- At each end of a tool magazine's air slide, one of these carries a stop bolt and a shock absorber under the moving carriage. Both meet a fixed post.
- Datum: the carriage's underside and the post's middle line along the slide.
- Stop bolt M10x1.25 and absorber M10x1: both axes are 27.5 mm below the underside, the bolt 13 mm to the guide block's side of the line and the absorber 13 mm to the other. Each is adjusted by its thread and has a thin lock nut.
- The carriage has two holes for M6 screws, 11 mm either side of the line and 8 mm from its end edge. The screws reach 8 mm below it.
- Room: 26 mm toward the guide block, 35 mm the other way, 51 mm down. At the stop, the post is 29.5 mm from the carriage's end edge.
- Load: the absorber takes 2.6 J in 6 mm; then 295 N rests on the bolt.
- Two per magazine, 400 a year, used in wood dust.

Braking sets the load: 2.6 J / 6 mm is 433 N on average, 27.5 mm below the carriage. That tries to tip the lug about its outer top edge, so its thickness along the slide matters most. At 16 mm the screws stand 8 mm from the edge, and each sees 433 × 27.5 / 8 / 2 = 744 N, which an M6 holds easily.

A plain block does the job. I saw it from 16 mm bright S235 flat bar, then face, drill and tap it from two sides and blacken it. 

The block is 50 mm wide and 40 mm high, which leaves 7 mm of steel beside the two M10 threads and 7.5 mm below them. The threads run right through, so bolt and absorber each have 16 mm to hold and adjust in.

The M6 holes have 12 mm of thread. Their drill points end 6 mm above the M10 holes, so the two sets never meet.

The model, in OpenSCAD:

```openscad
// Stop lug. Takes a stop bolt and a shock absorber.

$fn = 96;

PITCH = 1;  // M6
BEAM_TOP = 210;
PAD_H = 6.5;
BLOCK_TOP = 45;
RAIL_Z = BEAM_TOP + PAD_H;
PLATE_UNDER = RAIL_Z + BLOCK_TOP;
ROD_Z = 234;
STOP_SPAN = 26;
ROD_D = 10;
LUG_T = 16;
STOP_LUG_W = 50;
LUG_H = 40;
LUG_SCREWS = 22;
LUG_THREAD = 12;
LUG_DROP = PLATE_UNDER - ROD_Z;
ABSORBER_D = 10;
STOP_EYES = [[-STOP_SPAN / 2, ROD_D], [STOP_SPAN / 2, ABSORBER_D]];
eps = 0.01;

function drilled_depth(thread) = thread + 3 * PITCH;

// What a drill and a tap take out below z = 0.
module tapped_hole(d, depth) {
    r = (d - PITCH) / 2;
    deep = drilled_depth(depth);
    rotate_extrude()
        polygon([
            [0, eps],
            [0, -deep - r / tan(59)],
            [r, -deep],
            [r, -depth],
            [d / 2, -depth],
            [d / 2, eps]
        ]);
}

module lug(width, eyes) {
    difference() {
        translate([-LUG_T / 2, -width / 2, -LUG_H])
            cube([LUG_T, width, LUG_H]);
        for (y = [-LUG_SCREWS / 2, LUG_SCREWS / 2])
            translate([0, y, 0])
                tapped_hole(6, LUG_THREAD);
        for (eye = eyes)
            translate([0, eye[0], -LUG_DROP])
                rotate([90, 0, 90])
                    cylinder(d = eye[1], h = LUG_T + 2 * eps, center = true);
    }
}

lug(STOP_LUG_W, STOP_EYES);
```
